A robot's shoulder gearbox hangs from a base plate by this part, which takes 950 N m at peak about the gearbox axis, 83 mm under the plate. Distances run back from the gearbox's output face: the plate starts at 8.5 mm, with M10 screws from above 56 mm to each side at 22.5 and 90 mm to each side at 61.5 and 134.5, and 8 mm dowels 90 mm to each side at 98.5. The gearbox has a 100 mm output, a 140 mm pilot and, at 38 mm, the front of a 179 mm flange with twelve M6 holes on 168 mm and a 6 mm dowel 15° inward of the lowest; it goes in from behind. The flange's top stands 6.5 mm above the plate's underside, in a relief in the plate 7 mm deep and 84 mm wide, from 31.5 to 143.5 mm. A formed cover pushes its nose, 196 mm wide at the plate, 179 mm deep, drafted 3° a side and cut at 35°, against the back with 6 mm of foam between; a 6 mm setting pin comes through the arm 45.7 mm outward and 37.9 below the axis. Hosed down; 300 a year.

Pilot, seat, top face and gasket recess all need cutting in true relation, so I mill the whole bracket from a block of 6061-T6, then tumble and anodise it.

It is a U of 102 mm radius round the gearbox. The flange seats 29.5 mm behind the front, and a 4 mm front wall with a 106 mm eye leaves 3 mm round the turning output. Ten M6 screws of class 12.9, tightened to 15 N m, hold about 1250 N m by friction: 10 x 12.5 kN x 0.12 x 0.084 m. The seat doesn't reach the top and bottom holes of the flange. The dowel enters a radial slot, so the pilot alone centres the gearbox.

Cheeks 24 mm thick at the top take four of the M10 threads; the front block takes the other two. The back slopes at 35 degrees to meet the cover, and an undercut recess holds the foam behind a 2 mm lip on which the cover's nose rests.

The model, in build123d:

```python
"""Gearbox bracket. The origin is on the gearbox's axis at the bracket's front face, 8.5 mm behind the gearbox's output face; z runs back, y up and x outward."""

import math
from build123d import *

UPPER_ARM = 495             # shoulder axis (the gearbox's) to ball line, which joins the ball studs at the arm's outer end
BALL_DROP = 46              # the ball line lies under the arm tube's axis
TUBE_RISE = 14
METRIC = {4: (0.7, 3.3, 4.5, 8), 5: (0.8, 4.2, 5.5, 10), 6: (1, 5, 6.6, 11), 8: (1.25, 6.8, 9, 15), 10: (1.5, 8.5, 11, 18), 12: (1.75, 10.2, 13, 20)}
DRILL_POINT = 140
LEAD_IN = 0.5
DOWEL_D = 8
DOWEL_DEPTH = 11
DOWEL_SLOT = (12, 8.02)     # the plate takes one dowel in a hole and the other in such a slot; this part's own two holes are round
POCKET_CORNER = 11
SHOULDER_DROP = 83          # shoulder axis under the wing plate
BRACKET_RADIUS = 102
WING_CORNER = 35
BRACKET_SCREW_D = 10
BRACKET_SCREWS = [(side * across, back) for side in (1, -1) for across, back in ((56, 14), (90, 53), (90, 126))]     # to each side of the gearbox's axis, and back from the front face
BRACKET_DOWELS = [(side * 90, 90) for side in (1, -1)]
BRACKET_LENGTH, BRACKET_SLANT = 157, 35
BRACKET_SEAT, BRACKET_POCKET_D, CHEEK_INSIDE, CHEEK_DEPTH = 29.5, 180, 78, 40
BRACKET_FRONT, BRACKET_EYE_D = 4, 106      # the wall that hides the gearbox's nose
BRACKET_LIP, RECESS_DEPTH = 2.5, 8      # the nose gasket's seat
NOSE_PLAY = 0.3     # over the gasket the lip reaches in to the cover: the nose's keel rests on it, and each side has this play
BRACKET_THREAD, GEARBOX_THREAD = (18.5, 21), (17, 20)
FLANGE_PIN_ANGLE = 255
FLANGE_SLOT, FLANGE_SLOT_DEPTH = (8, 6.02), 7       # the pin's slot points at the axis, so that the pilot alone centres the gearbox
ZERO_PIN_D, ZERO_PIN_AT = 6, (42, 42)       # along the tube and under it
GEARBOX_D = 140
GEARBOX_CIRCLE = 168
GEARBOX_PLACES = 12
COVER_INSET = 4
COVER_DRAFT = 3
COVER_ROWS = [(-592, 60, 165, 0), (-585, 116, 165, 0), (-568, 180, 165, 0), (-541, 219, 166, 0), (-502, 239, 170, 0), (-452, 244, 177, 0),
              (-392, 232, 188, 0), (-313, 211, 197, 10), (-230, 191, 188, 44), (-162, 180, 175, 83), (-120, 179, 175, 88), (-60, 179, 175, 88)]
GASKET_THICK = 6
GASKET_TOP = -4
ARM_POSE = math.degrees(math.asin(BALL_DROP / UPPER_ARM)) - TUBE_RISE
COVER_LEAN = math.tan(math.radians(COVER_DRAFT))
LIP_THICK = RECESS_DEPTH - GASKET_THICK
UP, DOWN = (Align.CENTER, Align.CENTER, Align.MIN), (Align.CENTER, Align.CENTER, Align.MAX)


def polar(radius, angle):
    return radius * math.cos(math.radians(angle)), radius * math.sin(math.radians(angle))


def circle_of(diameter, count, start=0):
    return [polar(diameter / 2, start + 360 * k / count) for k in range(count)]


GEARBOX_HOLES = circle_of(GEARBOX_CIRCLE, GEARBOX_PLACES)
GEARBOX_SCREWS = [(x, y) for x, y in GEARBOX_HOLES if abs(x) > 1]       # the bracket's seat doesn't reach the top and the bottom hole
FLANGE_PIN_AT = polar(GEARBOX_CIRCLE / 2, FLANGE_PIN_ANGLE)
ZERO_HOLE = tuple(Vector(ZERO_PIN_AT[0], -ZERO_PIN_AT[1]).rotate(Axis.Z, ARM_POSE + TUBE_RISE))[:2]      # in the bracket


def drilled(d, depth, point=DRILL_POINT):
    """A blind hole under the current locations, with the drill's point."""
    with BuildPart(mode=Mode.PRIVATE) as drill:
        Cylinder(d / 2, depth, align=DOWN)
        with Locations((0, 0, -depth)):
            Cone(0, d / 2, d / 2 / math.tan(math.radians(point / 2)), align=DOWN)
    add(drill.part, mode=Mode.SUBTRACT)


def bored(d, depth):
    Cylinder(d / 2, depth, align=DOWN, mode=Mode.SUBTRACT)


def lead_in(d, size=LEAD_IN):
    Cone(d / 2 - size, d / 2 + size, 2 * size, align=DOWN, mode=Mode.SUBTRACT)


def tapped(size, thread, depth):
    bored(size, thread)
    drilled(METRIC[size][1], depth)


def ream_drill(d):
    """The stock drill that goes before a reamer."""
    return round(d - (0.2 if d <= 13 else 0.5), 1)


def reamed(d, depth):
    bored(d, depth)
    drilled(ream_drill(d), depth + 1)
    lead_in(d)


def dowel_slot(at, angle, size=DOWEL_SLOT, more=0):
    """A slot along that angle; more widens it all round."""
    with BuildSketch() as slot:
        with Locations(at):
            SlotOverall(size[0] + 2 * more, size[1] + 2 * more, rotation=angle)
    return slot.sketch


def cut_dowel_slot(at, angle, face=Rot(0, 0, 0), size=DOWEL_SLOT, depth=DOWEL_DEPTH):
    """The slot and its lead-in, on a face whose z points into the metal."""
    extrude(face * dowel_slot(at, angle, size), depth, dir=Plane(face).z_dir, mode=Mode.SUBTRACT)
    loft([face * Pos(0, 0, z) * dowel_slot(at, angle, size, LEAD_IN - z) for z in (0, LEAD_IN)], ruled=True, mode=Mode.SUBTRACT)


def under(z=0):
    """A face that looks toward -z, here the front; x and y stay the part's own."""
    return lambda points: Locations(*[Location((x, y, z), (180, 0, 0)) for x, y in points])


def over(z):
    return lambda points: Locations(*[(x, y, z) for x, y in points])


SLANT = Plane((0, SHOULDER_DROP, BRACKET_LENGTH), (1, 0, 0), (0, -math.sin(math.radians(BRACKET_SLANT)), math.cos(math.radians(BRACKET_SLANT))))


def u_shape(radius, top):
    with BuildSketch() as shape:
        Circle(radius)
        Rectangle(2 * radius, top, align=(Align.CENTER, Align.MIN))
        with Locations((0, top)):
            Rectangle(3 * radius, radius, align=(Align.CENTER, Align.MIN), mode=Mode.SUBTRACT)
    return shape.sketch


def slanted_u(radius, shift=0, top=20, lean=0):
    """Where a U of that radius meets the slanted back, in that plane. With a lean, its sides close in from the top edge."""
    stretch = 1 / math.cos(math.radians(BRACKET_SLANT))
    centre, waist = shift - SHOULDER_DROP * stretch, radius - lean * SHOULDER_DROP
    with BuildSketch() as shape:
        with BuildLine():
            side = [(waist, centre), *[(radius, GASKET_TOP)] * bool(lean), (radius, top)]
            Polyline(*side, *[(-x, y) for x, y in side[::-1]])
            EllipticalCenterArc((0, centre), waist, radius * stretch, start_angle=180, arc_size=180)
        make_face()
    return shape.sketch


def nose_recess(top=20):
    return slanted_u(BRACKET_RADIUS - BRACKET_LIP, top=top, lean=COVER_LEAN)


def nose_mouth(top=20):
    """The opening in the lip. Its inner edge carries the cover's keel."""
    radius, slant = BRACKET_RADIUS - COVER_INSET + NOSE_PLAY, math.radians(BRACKET_SLANT)
    rise = SHOULDER_DROP + radius - COVER_ROWS[-1][1] - LIP_THICK * math.sin(slant)
    return slanted_u(radius, rise / math.cos(slant), top, COVER_LEAN)


BRACKET_TOP = Plane((0, SHOULDER_DROP, 0), (1, 0, 0), (0, 1, 0))
FLANGE_SLOT_PLACE = Pos(*FLANGE_PIN_AT, BRACKET_SEAT) * Rot(0, 0, FLANGE_PIN_ANGLE) * Rot(180, 0, 0)


def cheek_gap():
    """The room between the cheeks, on the top face."""
    with BuildSketch() as gap:
        with Locations((0, -BRACKET_SEAT)):
            RectangleRounded(2 * CHEEK_INSIDE, BRACKET_LENGTH, POCKET_CORNER, align=(Align.CENTER, Align.MAX))
    return BRACKET_TOP * gap.sketch


with BuildPart() as bracket:
    extrude(u_shape(BRACKET_RADIUS, SHOULDER_DROP), BRACKET_LENGTH, dir=(0, 0, 1))
    with BuildSketch(BRACKET_TOP) as plan:
        Rectangle(2 * BRACKET_RADIUS, BRACKET_LENGTH, align=(Align.CENTER, Align.MAX))
        fillet(plan.vertices().group_by(Axis.Y)[-1], WING_CORNER)
    extrude(amount=-SHOULDER_DROP - BRACKET_RADIUS - 1, mode=Mode.INTERSECT)
    split(bisect_by=SLANT, keep=Keep.BOTTOM)
    extrude(SLANT * nose_mouth(), RECESS_DEPTH, dir=-SLANT.z_dir, mode=Mode.SUBTRACT)
    extrude(SLANT.offset(-LIP_THICK) * nose_recess(), GASKET_THICK, dir=-SLANT.z_dir, mode=Mode.SUBTRACT)
    extrude(cheek_gap(), CHEEK_DEPTH, dir=(0, -1, 0), mode=Mode.SUBTRACT)
    with over(BRACKET_SEAT)([(0, 0)]):
        Cylinder(BRACKET_POCKET_D / 2, BRACKET_LENGTH, align=UP, mode=Mode.SUBTRACT)
        bored(BRACKET_EYE_D, BRACKET_SEAT)
        bored(GEARBOX_D, BRACKET_SEAT - BRACKET_FRONT)
        lead_in(GEARBOX_D)
    with over(BRACKET_SEAT)(GEARBOX_SCREWS):
        tapped(6, *GEARBOX_THREAD)
    cut_dowel_slot((0, 0), 0, FLANGE_SLOT_PLACE, FLANGE_SLOT, FLANGE_SLOT_DEPTH)
    with under()([ZERO_HOLE]):
        bored(ZERO_PIN_D, BRACKET_FRONT)
        lead_in(ZERO_PIN_D)
    with Locations(BRACKET_TOP):
        with Locations(*[(x, -z) for x, z in BRACKET_SCREWS]):
            tapped(BRACKET_SCREW_D, *BRACKET_THREAD)
        with Locations(*[(x, -z) for x, z in BRACKET_DOWELS]):
            reamed(DOWEL_D, DOWEL_DEPTH)

result = bracket.part
```
